- Carries a gear that falls into one of two meshes, depending on which way a toy's motor turns.
- Datum: the axis of a turning 1.5 mm shaft, and x = 0 at the end of the gear fixed on it. A plate stands at x = 5.5 mm.
- Carried gear: axis 6.0 mm from the shaft, back face at x = −0.1. It runs on a 1.0 mm steel pin, which ends at x = 4.5 and must not come loose.
- Drag spring: 2.1 mm outside diameter, 1.9 mm long when pressed, 0.65 N, round that pin behind the gear.
- Travel: 29.9° between two fins on the plate. In each mesh a fin's face lies 1.9 mm from the carried gear's axis at x = 5.2; its draft takes it to 1.96 mm at x = 0.1.
- Tooth forces at stall: 1.8 N and 4.7 N on the gear, centred 2.6 and 4.75 mm ahead of the spring's far end.
- Indoors, light grease.
- 200,000 a year.

The arm must turn easily on a running shaft yet grip a pin hard. Acetal does both, as one moulding parted at the flat face toward the gear.

Its pivot boss is 3.4 mm across and 5.3 mm long, nearly the whole space to the plate, so the arm tilts little on its 1.6 mm bore. It floats 0.2 mm endways. A web 1.5 mm thick joins it to a round head.

The head does three jobs. Its 3.8 mm diameter meets the fins and so sets the depth of both meshes. A cup 2.3 mm wide and 1.7 mm deep holds the spring. Behind the cup, a blind 0.98 mm seat takes 2.7 mm of the pin, pressed home to its floor, which also fixes how far the spring is squeezed.

The pin carries both tooth forces as a cantilever: at most 22 + 5 = 27 N mm, which on 1 mm steel is about 275 MPa.

CAD program (CadQuery, mm):

```python
"""Swing arm. Its z is the brief's x plus 2.7 mm; the shaft's axis is at x = y = 0 here, and the carried gear's on +x. Rides on the turning shaft. The drag of its sprung gear throws it over when the motor reverses; the teeth then pull its head to a stop."""

import math
import cadquery as cq

DRAFT = 0.7  # degrees, on ribs, posts and pockets
LEAD_IN = 0.3
RUN = 0.1  # moulded bore over the steel shaft
SNUG = 0.02
GAP = 0.2  # room round the spring in its cup, on the diameter
AXLE_D = 1.5
FINE = 0.4
SUN_TEETH = 9
SWING_TEETH = 21
ARM_X, SPRING_SEAT_X, SWING_PIN_END = (2.8, 4.3, 7.9, 8.1), 4.5, 7.2
ARM_HEAD = 3.8
SPRING_D = 2.1
PIN = 1
BOSS = 3.4


def centres(teeth, other, module=FINE):
    return module * (teeth + other) / 2


ARM = centres(SUN_TEETH, SWING_TEETH)


def tan(degrees):
    return math.tan(math.radians(degrees))


def post(x, y, d, root, tip):
    """A drafted round post or hole along z; d holds at its tip."""
    height = abs(tip - root)
    cone = cq.Solid.makeCone(d / 2 + height * tan(DRAFT), d / 2, height, cq.Vector(x, y, root), cq.Vector(0, 0, tip - root))
    return cq.Workplane(obj=cone)


def bore(x, y, d, mouth, end, lead=LEAD_IN):
    """A hole along z with a lead-in at its mouth; d holds at its end."""
    way = math.copysign(1, end - mouth)
    lead = min(lead, d / 5)
    outline = [(0, mouth), (d / 2 + lead, mouth), (d / 2, mouth + way * lead), (d / 2, end), (0, end)]
    return cq.Workplane("XZ").polyline(outline).close().revolve(360, (0, 0), (0, 1)).translate((x, y, 0))


def arm_pockets():
    """The cup of the spring, and the blind seat that the pin is pressed home in."""
    cup = post(ARM, 0, SPRING_D + GAP, ARM_X[0], SPRING_SEAT_X)
    return cup.union(bore(ARM, 0, PIN - SNUG, SPRING_SEAT_X, SWING_PIN_END))


face, web, head, back = ARM_X
arm = (
    cq.Workplane("XY", origin=(ARM / 2, 0, face))
    .slot2D(ARM + BOSS - 0.8, BOSS - 0.8)
    .extrude(web - face)
    .union(post(0, 0, BOSS, face, back))
    .union(post(ARM, 0, ARM_HEAD, face, head))
    .cut(bore(0, 0, AXLE_D + RUN, face, back))
    .cut(arm_pockets())
)

result = arm
```
